This piece turns on a robot's base and carries the arm and its first motor. Datum: turning axis, z 0 on the underside, y to the rear.

- Reducer below: pilot 200, ten M10 on 228.
- Gear, 148 across, z 15–33; its bearing, 100 across, z 37–47.
- Fixed cable tube 45; seal 60 x 8 under z 71.
- Motor on z 71, at y 96: pilot 110, with a 1.5 mm O-ring at its root in a 2.1 mm chamfer; four M8 on 145; pinion 52 across.
- Arm column on z 25: M12 at (±124, ±70), (±55, −152), (±98, 138); 10 mm pins at (−124, 35), (124, −35).
- Stop pin at y −148: seat 42 x 5, M16.
- Dust ring: ten M6 on 392. Cable bracket: M6 at (±22, −62), z 71.
- Eye bolts: M10 at (±175, −70). Grease vent and purge: M10 x 1.
- Loads: 12 kN m tilting; 36 kN at the stop pin.
- 300 a year.

Nearly everything here is a face or bore square to one axis, so a flat casting milled from both sides suits it, with one core for the gear room. At 300 a year a sand pattern pays.

The stop decides the metal. Its collar presses on the seat with 36,000 / (42 x 4.5) = 190 MPa, about the yield of cast aluminium. Ductile iron takes it, and holds the many threads.

The disc is 25 mm thick and 410 mm across. The M12 heads sink 13 mm into the underside, clear of what lies below, and keep 12 mm of iron under them. Eight such screws hold by friction: 8 x 57 kN x 0.15 x 0.154 m = 10.5 kN m, twice the 5.3 kN m of a stop.

A drafted housing rises to the motor's face. It leaves 3 mm round the gear and nearly 11 mm of wall beside it. The pinion's bore breaks into the gear room, where the two mesh.

The part in CadQuery (millimetres):

```python
"""Turntable. Heights count from the underside of the robot's base: this piece's own underside, the brief's z 0, lies at 175."""

import math
import cadquery as cq


def polar(r, angle, u=0, v=0):
    return (u + r * math.cos(math.radians(angle)), v + r * math.sin(math.radians(angle)))


def circle_of(pcd, count, start=0, u=0, v=0):
    return [polar(pcd / 2, start + 360 * k / count, u, v) for k in range(count)]


def grid(us, vs):
    return [(u, v) for u in us for v in vs]


def inset(outline, by):
    """The outline moved inward all round."""
    corners = [cq.Vector(u, v) for u, v, _ in outline]
    moved = []
    for k, (corner, (_, _, r)) in enumerate(zip(corners, outline)):
        steps = (corner - corners[k - 1], corners[(k + 1) % len(corners)] - corner)
        a, b = (cq.Vector(0, 0, 1).cross(step.normalized()) for step in steps)
        corner = corner + (a + b) * (by / (1 + a.dot(b)))
        moved.append((corner.x, corner.y, r - by))
    return moved


def tap_drill(d, pitch):
    return round(d - pitch + 0.01, 1)


STOCK = 3  # on cast faces that are machined
PRESS = 0.02  # on a seat for a bearing ring or a dowel
FLOAT = 0.02  # play round the outer ring of a bearing that only steadies: it slides in by hand
END_PLAY = 0.5  # behind that ring
CORNER_LEAD = 2.1
NOTCH, NOTCH_DEPTH = 4, 4  # each axis has a zero notch on both its links; at zero a setting blade enters the two

STOP_AT = (0, -148)
STOP_COLLAR = 42
STOP_COLLAR_Z = (163, 180)
TABLE_UNDER, TABLE_TOP, TABLE_D = 175, 200, 410
R1_BODY = 200
R1_TOP = 186
MODULE = 2
GEAR_TEETH = 72
PINION_TEETH = 24
MOTOR_1_Y, MOTOR_1_FACE = MODULE * (GEAR_TEETH + PINION_TEETH) / 2, 246
MOTOR_1_PILOT, MOTOR_1_PILOT_HEIGHT, MOTOR_1_PCD = 110, 6, 145
GEAR_BEARING, GEAR_BEARING_Z = (80, 100, 10), 212
TUBE_1 = 45
TUBE_SEAL = (TUBE_1, 60, 8)
CASE_1_BOLTS = circle_of(228, 10)
MOTOR_1_BOLTS = circle_of(MOTOR_1_PCD, 4, 45, 0, MOTOR_1_Y)
DUST_BOLTS = circle_of(392, 10, 18)
ANGLE_BOLTS = grid((-22, 22), [-62])
GEAR_CASE = [(-88, -88, 86), (88, -88, 86), (88, 20, 40), (68, 163, 12), (-68, 163, 12), (-88, 20, 40)]
SHOULDER_BOLTS = [*grid((-124, 124), (-70, 70)), *grid((-55, 55), [-152]), *grid((-98, 98), [138])]
SHOULDER_DOWELS = [(-124, 35), (124, -35)]  # a round pin and a diamond pin
WELL_DEPTH = 6
TABLE_CLAMP_HOLES = grid((-114, 114), (-108, 104))  # in cast wells
PURGE_ANGLE = 93.5
GEAR_BEARING_FLOOR = GEAR_BEARING_Z + GEAR_BEARING[2] + END_PLAY
ZERO_RECESS = [(-78, -174, 3.5), (-34, -196, 20), (34, -196, 20), (78, -174, 3.5)]


def level(z):
    return cq.Workplane("XY", origin=(0, 0, z))


def draw(work, outline):
    """An outline is a list of corners (u, v, radius)."""
    corners = [cq.Vector(u, v) for u, v, _ in outline]
    for k, (corner, (_, _, r)) in enumerate(zip(corners, outline)):
        a, b = ((other - corner).normalized() for other in (corners[k - 1], corners[(k + 1) % len(corners)]))
        half = a.getAngle(b) / 2
        leg = r / math.tan(half)
        start, end = corner + a * leg, corner + b * leg
        middle = corner + (a + b).normalized() * (r / math.sin(half) - r)
        work = work.lineTo(start.x, start.y) if k else work.moveTo(start.x, start.y)
        work = work.threePointArc(middle, end)
    return work.close()


def spun(profile):
    """Revolves a profile of (radius, level) about the z axis."""
    return cq.Workplane("XZ").polyline(profile).close().revolve(360, (0, 0, 0), (0, 1, 0))


def blind_hole(d, depth, core, more):
    """One hole as the reamer or tap leaves it, down from the origin."""
    tip = core / 2 * math.tan(math.radians(20))
    return spun([(0, 1), (d / 2, 1), (d / 2, -depth), (core / 2, -depth), (core / 2, -depth - more), (0, -depth - more - tip)])


def threads(d, pitch, depth):
    return blind_hole(d, depth, tap_drill(d, pitch), 2 * pitch)


def grease_port(depth):
    """An M10 x 1 thread for a plug, and the way on from it."""
    return threads(10, 1, 12).union(cq.Workplane("XY").circle(8.5 / 2).extrude(-depth - 1))


def cut_at(body, tool, points, z):
    """Takes the tool's shape off the body at each point."""
    for u, v in points:
        body = body.cut(tool.translate((u, v, z)))
    return body


# the cast table with its gear case
table = spun([
    (0, TABLE_UNDER - STOCK), (TABLE_D / 2 + 0.6, TABLE_UNDER - STOCK),
    (TABLE_D / 2, TABLE_TOP + STOCK), (0, TABLE_TOP + STOCK),
]).faces(">Z").edges().fillet(6)

case_height = MOTOR_1_FACE - TABLE_TOP
case = draw(level(TABLE_TOP), GEAR_CASE).workplane(offset=case_height)
case = draw(case, inset(GEAR_CASE, case_height * math.tan(math.radians(1.5)))).loft(ruled=True)
table = table.union(case)

# underside, and face for the shoulder
table = table.cut(level(TABLE_UNDER).circle(TABLE_D / 2 + 3).extrude(-STOCK - 1))
table = table.cut(draw(level(TABLE_TOP).circle(TABLE_D / 2 + 2), inset(GEAR_CASE, -2)).extrude(STOCK + 1))

# holes for the milling fixture
well = spun([(0, -WELL_DEPTH), (11, -WELL_DEPTH), (13, 5), (0, 5)]).faces("<Z").edges().fillet(3)
table = cut_at(table, well, TABLE_CLAMP_HOLES, TABLE_TOP)
table = cut_at(table, well.mirror("XY"), TABLE_CLAMP_HOLES, TABLE_UNDER)
table = table.cut(level(TABLE_UNDER).pushPoints(TABLE_CLAMP_HOLES).circle(9 / 2).extrude(TABLE_TOP - TABLE_UNDER))

# seat of the reducer's case, gear room, bearing seat, relief for the inner ring, way of the cable tube, seal seat
bearing_r = (GEAR_BEARING[1] + FLOAT) / 2
seal_r = TUBE_SEAL[1] / 2
table = table.cut(spun([
    (0, TABLE_UNDER), (R1_BODY / 2 + 1, TABLE_UNDER), (R1_BODY / 2, TABLE_UNDER + 1), (R1_BODY / 2, R1_TOP + 2),
    (77, R1_TOP + 2), (77, 211),
    (bearing_r + 0.5, 211), (bearing_r, 211.5), (bearing_r, GEAR_BEARING_FLOOR),
    (46.5, GEAR_BEARING_FLOOR), (46.5, 224),
    (25, 224), (25, MOTOR_1_FACE - TUBE_SEAL[2]),
    (seal_r, MOTOR_1_FACE - TUBE_SEAL[2]), (seal_r, MOTOR_1_FACE - 0.5), (seal_r + 0.5, MOTOR_1_FACE), (0, MOTOR_1_FACE),
]))

# pinion room and pilot of motor 1
table = table.cut(level(R1_TOP).center(0, MOTOR_1_Y).circle(30).extrude(MOTOR_1_FACE - R1_TOP))
pilot_r, pilot_floor = MOTOR_1_PILOT / 2, MOTOR_1_FACE - MOTOR_1_PILOT_HEIGHT - 1
pilot = spun([
    (0, pilot_floor), (pilot_r, pilot_floor), (pilot_r, MOTOR_1_FACE - CORNER_LEAD),
    (pilot_r + CORNER_LEAD, MOTOR_1_FACE), (0, MOTOR_1_FACE),
])
table = table.cut(pilot.translate((0, MOTOR_1_Y, 0)))

# seat and thread of the stop pin
stop_seat = spun([
    (0, TABLE_UNDER), (STOP_COLLAR / 2 + 0.5, TABLE_UNDER), (STOP_COLLAR / 2, TABLE_UNDER + 0.5),
    (STOP_COLLAR / 2, STOP_COLLAR_Z[1]), (0, STOP_COLLAR_Z[1]),
])
table = table.cut(stop_seat.translate((*STOP_AT, 0)))
table = table.cut(level(STOP_COLLAR_Z[1] - 1).center(*STOP_AT).circle(16 / 2).extrude(TABLE_TOP - STOP_COLLAR_Z[1] + 2))

# zero notch, and recess at the zero mark
notch = cq.Workplane("XY").box(11.5, NOTCH, NOTCH_DEPTH + 1, centered=(False, True, False)).edges("|Z").fillet(1.9)
table = table.cut(notch.translate((200.5, 0, TABLE_UNDER - 1)))
table = table.cut(draw(level(TABLE_TOP - 4), ZERO_RECESS).extrude(5))

# holes for the shoulder's M12 screws, and seats of their heads
table = table.cut(level(TABLE_UNDER - 1).pushPoints(SHOULDER_BOLTS).circle(13.5 / 2).extrude(TABLE_TOP - TABLE_UNDER + 2))
table = table.cut(level(TABLE_UNDER - 1).pushPoints(SHOULDER_BOLTS).circle(20 / 2).extrude(14))

# threads in the underside
table = cut_at(table, threads(10, 1.5, 18).mirror("XY"), CASE_1_BOLTS, TABLE_UNDER)
table = cut_at(table, threads(6, 1, 12).mirror("XY"), DUST_BOLTS, TABLE_UNDER)

# threads in the face for motor 1
table = cut_at(table, threads(8, 1.25, 16), MOTOR_1_BOLTS, MOTOR_1_FACE)
table = cut_at(table, threads(6, 1, 14), ANGLE_BOLTS, MOTOR_1_FACE)

# vent and purge
table = cut_at(table, grease_port(35), [(-60, 20)], MOTOR_1_FACE)
purge = (
    grease_port(83)
    .rotate((0, 0, 0), (0, 1, 0), 90)
    .translate((TABLE_D / 2 + 0.5, 0, 191))
    .rotate((0, 0, 0), (0, 0, 1), PURGE_ANGLE)
)
table = table.cut(purge)

# dowel holes
dowel_d = 10 - PRESS
table = cut_at(table, blind_hole(dowel_d, 13, dowel_d - 0.2, 1), SHOULDER_DOWELS, TABLE_TOP)

# threads for eye bolts
table = cut_at(table, threads(10, 1.5, 18), grid((-175, 175), [-70]), TABLE_TOP)  # DIN 580

result = table
```
